Rail with the goal for the end of an air hockey table; 10,000 a year. Take x from its middle, y outward from the playing edge, z up from the bed.

It fills the 925 mm between two corner caps, 102 wide and 40 high, from 20 to 50 °C; the bed grows 6e-6 per K. It lies on the bed to y = 60 and on the end wall's top, z = 9, at y = 76 to 94. M8 bolts come up at x = ±300, y = 26.

A 6.4 mm puck must pass under it over a width of 264; a striker's 20 mm rim must not. A deflector fills y = 42 to 76.3 there, up to z = 12.5.

On top, 2.9 mm screws enter by 10 at x = ±123, y = 46.5. A lead with a plug 9 across enters below at x = 220 and leaves above at x = 110, both at y = 11.2.

Load: 800 N anywhere.

One section along 0.9 m calls for an extrusion. PVC is light, and its hollow chambers take the lead and the nuts. It is sawn to 922.6, which leaves 1.2 mm at each end. From 20 to 50 °C it grows 922.6 x 64e-6 x 30 = 1.8 mm more than the bed, within the 2.4 available.

The goal slot is routed from below, 264 wide, 13 high and 80 deep. It passes the puck, stops the striker and clears the deflector.

A channel in the sole takes M8 slot nuts. Its roof ends at z = 12.4, so the slot removes it whole and leaves no thin skin over the goal.

Over the slot the top and five 3 mm webs remain. With 800 N in the middle of 264 mm, and no help from the end wall, they see about 20 MPa; PVC yields at about 45. A rib, 6 wide and 13 deep with the top, gives the lens screws their grip. Holes of 9.5 pass the plug.

The model, in CadQuery:

```python
"""End rail."""

import cadquery as cq

WIDTH = 1245
RAIL_W, RAIL_H, RAIL_LIP, RAIL_R = 102, 40, 9, 8
RAIL_T = 3
RAIL_FOOT = 60
LIGHT_ROOM = 16
NUT_Y, NUT_SLOT, NUT_ROOF = 26, 14, 10.2  # channel for M8 slot nuts, 13.5 wide; its roof presses their sprung balls in by 0.5
END_ROOF_T = 2.2  # in an end rail that roof is thinner, so that the goal slot takes all of it away
BALL_X, DETENT_D = 11.65, 2.5  # a nut's ball clicks into a hole of the roof when its thread is over the bolt hole
RIB_W, RIB_H = 6, 13  # screw rib under the top
END_BOLTS = (-300, 300)
CAP = 160
END_SEAM = 1.2
WIRE_D = 9.5
WIRE_Y = 11.2
END_WIRE = 220
GOAL_WIRE = 110
END_RAIL = WIDTH - 2 * (CAP + END_SEAM)
GOAL_W, GOAL_H, GOAL_DEPTH, GOAL_R = 264, 13, 80, 7  # the slot's height and depth
HOLDER_SCREW = 123
HOLDER_SCREW_Y = 46.5
BOLT_D = 9
PILOT_29 = 2.3
BOTH = (-1, 1)
HOLDER_HOLES = [(x * HOLDER_SCREW, HOLDER_SCREW_Y) for x in BOTH]
END_DETENTS = [(x + BALL_X, NUT_Y) for x in END_BOLTS]


def room(y0, y1, z0, z1):
    """A bar along the whole rail: y from the playing edge outward, z from the bed."""
    return (
        cq.Workplane("XY", origin=(0, y0, z0))
        .box(END_RAIL, y1 - y0, z1 - z0, centered=(True, False, False))
    )


def holes(places, z, d, depth):
    """Round tools from height z, upward if depth is positive."""
    return cq.Workplane("XY", origin=(0, 0, z)).pushPoints(places).circle(d / 2).extrude(depth)


t, top, rib = RAIL_T, RAIL_H - RAIL_T, HOLDER_SCREW_Y

part = (
    cq.Workplane("YZ")
    .polyline([(0, 0), (RAIL_FOOT, 0), (RAIL_FOOT, RAIL_LIP), (RAIL_W, RAIL_LIP), (RAIL_W, RAIL_H), (0, RAIL_H)])
    .close()
    .extrude(END_RAIL / 2, both=True)
    .edges("|X and >Y and >Z").fillet(RAIL_R)
    .edges("|X and <Y and >Z").fillet(t)
)

part = (
    part
    .cut(room(t, LIGHT_ROOM, t, top))
    .cut(room(NUT_Y - NUT_SLOT / 2, NUT_Y + NUT_SLOT / 2, t, NUT_ROOF))
    .cut(room(NUT_Y - BOLT_D / 2, NUT_Y + BOLT_D / 2, 0, t))
    .cut(room(NUT_Y - NUT_SLOT / 2, NUT_Y + NUT_SLOT / 2, NUT_ROOF + END_ROOF_T, top))
    .cut(room(NUT_Y + NUT_SLOT / 2 + t, RAIL_FOOT - t, t, top))
    .cut(room(RAIL_FOOT, RAIL_W - t, RAIL_LIP + t, top).edges("|X and >Y and >Z").fillet(RAIL_R - t))
    .union(room(rib - RIB_W / 2, rib + RIB_W / 2, RAIL_H - RIB_H, top))
    .cut(room(0, 1, RAIL_LIP - 1.5, RAIL_LIP))  # a quirk along the playing face, just under the level of the light strip in the table's side rails
)

part = (
    part
    .cut(holes([(END_WIRE, WIRE_Y)], 0, WIRE_D, 3 * RAIL_T))
    .cut(holes([(GOAL_WIRE, WIRE_Y)], RAIL_H, WIRE_D, -3 * RAIL_T))
    .cut(holes(HOLDER_HOLES, RAIL_H, PILOT_29, -(RIB_H + 2)))
    .cut(holes(END_DETENTS, NUT_ROOF, DETENT_D, RAIL_T + 2))
)

# the goal slot
goal = (
    cq.Workplane("XY")
    .box(GOAL_W, 2 * GOAL_DEPTH, GOAL_H, centered=(True, True, False))
    .edges("|Z").fillet(GOAL_R)
)

result = part.cut(goal)
```
